A small slip clutch and a magnetic ring share the tail of a robot joint's motor shaft, and both need a carrier. It turns at 3,030 rpm and passes 1.8 Nm when the clutch slips.

Take the magnetic ring's seat as zero, minus toward the motor. The shaft is 23.96 mm across down to a 25 mm shoulder at −9.6, with two cross holes of 1.5 mm at −1.55, 60° apart, for cone points. The magnetic ring has a 26 mm bore and is 1.6 mm thick; a sensor hangs 0.4 mm above it.

The clutch's rings have bores of 27.3 mm and are 33 mm across, apart from the brake disc's arms, which reach further out. In order away from the magnetic ring they are: lining 0.5, brake disc 1.5, lining 0.5, pressure ring 0.8, and a wave spring 1.2 mm high when fitted. The pressure ring has two inward tabs, 2.8 mm wide, and must turn with the carrier. A fixed wall lies at −10.1. 18,000 a year.

Everything here stacks along one axis in about 11 mm, so a turned sleeve with a flange does the job. The loads are small, and 6061 is enough.

The flange is 33 mm across, as wide as the linings, and 3.1 mm thick, which leaves room for two M2 set screws in its edge. At 12 mm radius 1.8 Nm make 150 N, or 75 N for each cone point. Its upper face seats the magnetic ring round a pilot that is only 1.2 mm high, so the pilot stays below the 1.6 mm ring and away from the sensor.

Below the flange, the clutch slides onto a 27 mm sleeve. A snap ring 1 mm thick, in a groove 0.4 mm deep, holds the spring at its fitted height. A slot 3 mm wide, cut across the sleeve from its open end, takes the pressure ring's tabs. It stops just short of the brake disc, which must be free to slip. The sleeve ends on the shaft's shoulder at −9.6, 0.5 mm clear of the wall.

The model, in CadQuery:

```python
"""Large brake hub. Heights count from the joint's origin: the magnetic ring's seat, zero in the brief, is at z = 31.1, and minus is toward the motor in both."""

from math import hypot
import cadquery as cq

GLUE = 0.03  # gap of a bonded seat
STATOR_FRONT = -17
POSTS = (15, 5, 13)  # standoff under the board, spacer under the cooling plate, post under the cap
SHIM_T = 0.5  # under each standoff: ring and chip are measured, and 0 to 1 in steps of 0.05 sets the motor encoder's gap within 0.05
HUB_FLANGE, LINING_T, STAR_T, PRESSURE_T, WAVE_H, RETAINER_T = 3.1, 0.5, 1.5, 0.8, 1.2, 1  # the brake's clutch, from the top
CLUTCH_W = 3
RETAINER_GROOVE = 0.4
TAB_SLOT = 3
RING_T, READER_GAP, MOTOR_READER = 1.6, 0.4, (5, 5, 0.9)
SET_SCREW_ANGLES = (205, 145)

# motor and shaft
stator_length, winding_gap, rear_bearing = 27, 1, (25, 37, 7)
tail_r = 12
# inside of the casting
lip_t = 1.8
# brake, encoders and board
sleeve_d, motor_ring = 27, (26, 55)

stator_back = STATOR_FRONT + stator_length
bulkhead = stator_back + winding_gap
rear_stop = bulkhead + rear_bearing[2] + WAVE_H
lip = rear_stop + lip_t
post_seat = lip - 2.5
post_z = post_seat + SHIM_T
board_z = post_z + POSTS[0]
ring_z = board_z - MOTOR_READER[2] - READER_GAP - RING_T
hub_z, hub_r = lip + 0.5, sleeve_d / 2 + CLUTCH_W
star_z = ring_z - HUB_FLANGE - LINING_T - STAR_T
pressure_z = star_z - LINING_T - PRESSURE_T
retainer_z = pressure_z - WAVE_H - RETAINER_T


def chamfered(profile):
    """The corners (r, z) of a half section; a third number breaks that corner."""
    points = []
    for k, (r, z, *broken) in enumerate(profile):
        if not broken:
            points.append((r, z))
            continue
        for other in (profile[k - 1], profile[(k + 1) % len(profile)]):
            share = broken[0] / hypot(other[0] - r, other[1] - z)
            points.append((r + (other[0] - r) * share, z + (other[1] - z) * share))
    return points


def brake_hub_profile():
    """The clutch is built on its sleeve, under the flange; the motor's encoder ring lies on top."""
    sleeve, flange, pilot, top = sleeve_d / 2, ring_z - HUB_FLANGE, motor_ring[0] / 2 - GLUE, ring_z + 1.2
    groove, low, high = sleeve - RETAINER_GROOVE, retainer_z, retainer_z + RETAINER_T + 0.1
    return [(tail_r, hub_z, 0.2), (sleeve, hub_z, 0.3), (sleeve, low), (groove, low), (groove, high), (sleeve, high), (sleeve, flange),
            (hub_r, flange), (hub_r, ring_z), (pilot, ring_z), (pilot, top, 0.3), (tail_r, top)]


tab_slot_depth = star_z - 0.2 - hub_z

body = cq.Workplane("XZ").polyline(chamfered(brake_hub_profile())).close().revolve(360, (0, 0, 0), (0, 1, 0))
body = body.cut(cq.Workplane("XY", origin=(0, 0, hub_z)).box(2 * hub_r, TAB_SLOT, tab_slot_depth, centered=(True, True, False)))

shaft_screw = cq.Workplane("YZ", origin=(hub_r, 0, ring_z - HUB_FLANGE / 2)).circle(2 / 2).extrude(6, both=True)
for a in SET_SCREW_ANGLES:
    body = body.cut(shaft_screw.rotate((0, 0, 0), (0, 0, 1), a))

result = body
```
